A fixed sleeve is wanted for the lower barrel of a microscope objective. It carries the marks against which a turning collar is read, and hands grip it to screw the objective in, at up to 0.3 N·m.

From the nosepiece face, positive upward: the brass barrel is 27.16 mm in diameter up to +10.3, where a 28.8 mm flange begins and runs to +12.5. The sleeve goes on from below. The collar starts at +12.7 with a diameter of 31.7 mm and repeats its scale every 120 degrees, so marks are needed at −120°, 0° and 120°.

An M1.6 x 2.5 set screw fixes the sleeve. Its tip stands in a 2 mm pocket in the barrel, at −60°, +8.2, with its floor at radius 12.7. The sleeve must not touch the nosepiece. It is wiped with 70% ethanol and should be light. 1,500 a year.

I turn this from 6061 aluminium, a third of the weight of brass, and anodise it black so that it stands up to wiping.

It reaches from +0.7 to +12.5: clear of the nosepiece below, and 0.2 mm from the collar above. A 27.2 mm bore slides on the barrel, and a 29 mm counterbore takes in the flange, whose rear face stops the sleeve at the right height.

Outside it widens from 28.8 to 31.7 mm, so it runs into the collar without a step. The wall is 0.8 mm at the thin lower end and 1.7 mm at the screw, enough for nearly five turns of thread. Gripping the sleeve puts 300/13.1 = 23 N on its tip.

The three marks are V cuts, 2.5 mm long and 0.25 mm deep, that run up to the edge next to the scale. The pocket is 0.4 mm wider than the screw, so the assembler can turn the sleeve about a degree each way to zero the reading before tightening.

The part in CadQuery (millimetres):

```python
"""Index sleeve. Its lower end is at z = 0, which is 0.7 above the nosepiece face.

FLANGE_Z, JOURNAL_Z, INDEX_Z and INDEX_SCREW_Z are counted from 5 below that face.
"""

from math import radians, tan
import cadquery as cq

EDGE = 0.2
SCALES = 3
INDEX_AT = -120
SEAT_D = 27.2
FLANGE_D = 29
FLANGE_Z = 15.3
JOURNAL_Z = 17.5
INDEX_Z, INDEX_SMALL, WAIST_D = 5.7, 28.8, 31.7
INDEX_L = JOURNAL_Z - INDEX_Z
TICK_DEEP, TICK_VEE, INDEX_LINE = 0.25, 60, 2.5
SMALL_SCREW = 1.6
INDEX_SCREW_Z = 13.2
SLEEVE_SCREW_AT = -60
INDEX_SINK = 1.8


def section(outside, inside):
    """Half section of a turned piece. Outlines are (diameter, z)."""
    return cq.Workplane("XZ").polyline([(d / 2, z) for d, z in outside + inside[::-1]]).close()


def on_cone(outside, z):
    """The point at angle 0 on the cone that an outline has after its first edge."""
    (d0, z0), (d1, z1) = outside[1:3]
    return cq.Vector((d0 + (d1 - d0) * (z - z0) / (z1 - z0)) / 2, 0, z)


def tick(outside, heights):
    """The two ends of a line's floor, sunk into that cone."""
    return [on_cone(outside, z) - cq.Vector(TICK_DEEP, 0, 0) for z in heights]


def vee_cut(start, end):
    """What a pointed cutter takes away between two points."""
    reach = 3 * TICK_DEEP
    half = reach * tan(radians(TICK_VEE / 2))
    vee = cq.Workplane("XY", origin=start.toTuple()).polyline([(0, 0), (reach, -half), (reach, half)]).close()
    face = cq.Face.makeFromWires(vee.val())
    return cq.Workplane(obj=cq.Solid.extrudeLinear(face, end - start))


INDEX_OUT = [(INDEX_SMALL - 2 * EDGE, 0), (INDEX_SMALL, EDGE), (WAIST_D, INDEX_L - EDGE), (WAIST_D - 2 * EDGE, INDEX_L)]
INDEX_SEAT = FLANGE_Z - INDEX_Z
INDEX_IN = [(SEAT_D, 0), (SEAT_D, INDEX_SEAT - EDGE), (SEAT_D + 2 * EDGE, INDEX_SEAT), (FLANGE_D, INDEX_SEAT), (FLANGE_D, INDEX_L)]
INDEX_FACING = [INDEX_AT + i * 360 / SCALES for i in range(SCALES)]
INDEX_HOLE = on_cone(INDEX_OUT, INDEX_SCREW_Z - INDEX_Z)


def screw_hole(origin, d, sink):
    """What tap and countersink take out of one wall."""
    return (
        cq.Workplane("XZ", origin=origin.toTuple())
        .polyline([(-4, 0), (-4, d / 2), ((d - sink) / 2, d / 2), (1, sink / 2 + 1), (1, 0)])
        .close()
        .revolve(360, (0, 0), (1, 0))
    )


sleeve = section(INDEX_OUT, INDEX_IN).revolve(360, (0, 0), (0, 1))

index_line = vee_cut(*tick(INDEX_OUT, (INDEX_L, INDEX_L - INDEX_LINE)))
for facing in INDEX_FACING:
    sleeve = sleeve.cut(index_line.rotate((0, 0, 0), (0, 0, 1), facing))

hole = screw_hole(INDEX_HOLE, SMALL_SCREW, INDEX_SINK)
sleeve = sleeve.cut(hole.rotate((0, 0, 0), (0, 0, 1), SLEEVE_SCREW_AT))

result = sleeve
```
